A forklift's fork carriage runs in the mast on rollers, two at each side. This part is the carriage's side, the same left and right. Datum: the lower roller's axis.

- Roller stubs with 40 mm spigots, at the datum and 375 mm above. Each roller bears up to 28 kN fore and aft.
- Fork frame pivot: 127 mm ahead, 355 mm up; 26 kN on a bush 40 × 44 × 25 mm. The frame's bar passes 43 mm ahead of the pivot.
- A 20 mm front plate joins the inner face, its front 122 mm ahead, from 25 to 607 mm up.
- Chain line: 50 mm behind. The anchor's lug joins the rear edge at 145 to 175 mm up, and its M16 nuts reach to 36 mm behind.
- Both pivots must line up in the finished carriage.
- 400 a year.

Pivot and chain pull almost in one upright plane, and the rollers run close beside it, so a flat plate carries them directly. At 25 mm it is as thick as the bush is long, and 26 kN on 40 × 25 mm is 26 MPa. S355 welds to the stubs and plates around it.

The blank is laser cut. The 44 mm pivot bores are finished in line after welding, which would otherwise pull them apart. Three 8 mm holes hold the side for that; they are drilled, as they are too small to laser cut in 25 mm plate.

The outline follows the neighbours. A nose reaches 33 mm ahead of the pivot, which leaves 11 mm of metal round the bush and 10 mm to the bar with the forks level. The rear edge lies 36 mm behind the rollers, and steps in to a waist 4 mm ahead of them where the chain's nuts and lug need room. The stub holes are 40.4 mm, for easy fitting before welding. The top tapers to 673 mm above the datum.

The model, in CadQuery:

```python
"""Carriage side. The lower roller's axis lies at y = 872, z = 415; the front is towards -y, and x = 0 is the plate's middle."""

import cadquery as cq


def grid(xs, ys):
    return [(x, y) for x in xs for y in ys]


SPIGOT_D = 40
INNER_Y = 872
CARRIAGE_T = 25
CARRIAGE_Y = 750
CARRIAGE_TOP = 1088
CARRIAGE_ROLLER_ZS = (415, 790)
CARRIAGE_HOLES = grid([835], (520, 660, 870))  # a side plate is held by them for boring
WAIST_Y = 868
PIVOT = (745, 770)
BUSH_D = 44


def make_carriage_side():
    (y, z), rear, low = PIVOT, INNER_Y + 36, CARRIAGE_ROLLER_ZS[0] - 50
    # a corner's third number is its radius
    corners = [
        (CARRIAGE_Y - 5, low, 10),
        (rear, low, 25),
        (rear, low + 110, 10),
        (WAIST_Y, low + 150, 20),
        (WAIST_Y, z - 70, 20),
        (rear, z - 30, 10),
        (rear, z + 65, 25),
        (CARRIAGE_Y + 45, CARRIAGE_TOP, 15),
        (CARRIAGE_Y - 5, CARRIAGE_TOP, 15),
        (CARRIAGE_Y - 5, z + 60, 20),
        (y - 33, z + 30, 30),
        (y - 33, z - 30, 30),
        (CARRIAGE_Y - 5, z - 60, 20),
    ]
    plate = (
        cq.Workplane("YZ")
        .polyline([c[:2] for c in corners])
        .close()
        .pushPoints(grid([INNER_Y], CARRIAGE_ROLLER_ZS))
        .circle((SPIGOT_D + 0.4) / 2)
        .pushPoints([PIVOT])
        .circle(BUSH_D / 2)
        .pushPoints(CARRIAGE_HOLES)
        .circle(8 / 2)
        .extrude(CARRIAGE_T / 2, both=True)
    )
    for cy, cz, radius in corners:
        plate = plate.edges(cq.selectors.NearestToPointSelector((0, cy, cz))).fillet(radius)
    return plate


result = make_carriage_side()
```
